At the tail of a mobile robot, the sheet-metal hood and a cover round the arm's foot need something firm to sit on. Design that support.

Coordinates: x from the centre line, y rearward, z from the ground. Two chassis walls offer flanges at x ±142 to ±172, top at z 429, with M4 threads at (±159, 300) and (±159, 440). The hood's top sheet must rest at z 434. Four M4 screws come down through cover and hood at (±140, 335) and (±140, 470), and need a thread here.

The arm's foot, 152 mm in diameter, stands at (0, 446) and passes through. The support must come out forwards with the arm still standing. Ahead, another plate ends at y 279; behind, the rear cover's inside is at y 499.

It bears the covers and hand pressure only. 50 a year.

A flat plate does all of this, and only its outline matters. I take 5 mm 5052-H32 aluminium, laser-cut, which brings the top from z 429 to 434 and holds five turns or more of an M4 thread.

The plate is 344 mm wide, to the outer edges of the flanges, and runs from y 280 to 492. A U-shaped notch 208 mm wide surrounds the foot with 28 mm to spare and is open to the rear. So the plate can be drawn forwards past the foot once the plate ahead is off.

The notch leaves two arms 68 mm wide and a bridge 62 mm deep in front. Both arms lie on the flanges for their whole length, so they hardly bend.

The four holes over the chassis threads are countersunk, because the hood's sheet lies flat on the plate. The four cover screws get threads through the full thickness.

CAD program (CadQuery, mm):

```python
"""Hood plate."""

import cadquery as cq

CLEAR = {3: 3.4, 4: 4.5, 5: 5.5, 6: 6.6, 8: 9, 10: 11}
SUNK_HEAD = 2.24  # ISO 10642, times the thread
ARM_Y = 446
HOOD_T = 1.5
HOOD_Z = 435.5
HOOD_SIDE = ((444, 45), (587, 260), (502, HOOD_Z), (280, HOOD_Z), (185, 200), (185, 45))  # in y and z
FOOT_NOTCH = 208
PEDESTAL_SCREWS = ((140, 335), (140, 470))
SPINE_FLANGE = 172
TOP_T = 5
TOP_Z = HOOD_Z - HOOD_T
SPINE_TOP = TOP_Z - TOP_T
TOP_SCREWS_X = 159
HOOD_SCREWS_Y = (300, 440)


def both_sides(points):
    return [(side * x, y) for x, y in points for side in (1, -1)]


plate = (
    cq.Workplane("XY", origin=(0, 0, SPINE_TOP))
    .moveTo(-SPINE_FLANGE, HOOD_SIDE[3][0])
    .lineTo(SPINE_FLANGE, HOOD_SIDE[3][0])
    .lineTo(SPINE_FLANGE, 492)
    .lineTo(FOOT_NOTCH / 2, 492)
    .lineTo(FOOT_NOTCH / 2, ARM_Y)
    .threePointArc((0, ARM_Y - FOOT_NOTCH / 2), (-FOOT_NOTCH / 2, ARM_Y))
    .lineTo(-FOOT_NOTCH / 2, 492)
    .lineTo(-SPINE_FLANGE, 492)
    .close()
    .extrude(TOP_T)
)

result = (
    plate
    .copyWorkplane(cq.Workplane("XY", origin=(0, 0, TOP_Z)))
    .pushPoints(both_sides(PEDESTAL_SCREWS))
    .hole(4)
    .copyWorkplane(cq.Workplane("XY", origin=(0, 0, TOP_Z)))
    .pushPoints(both_sides([(TOP_SCREWS_X, y) for y in HOOD_SCREWS_Y]))
    .cskHole(CLEAR[4], SUNK_HEAD * 4, 90)
)
```
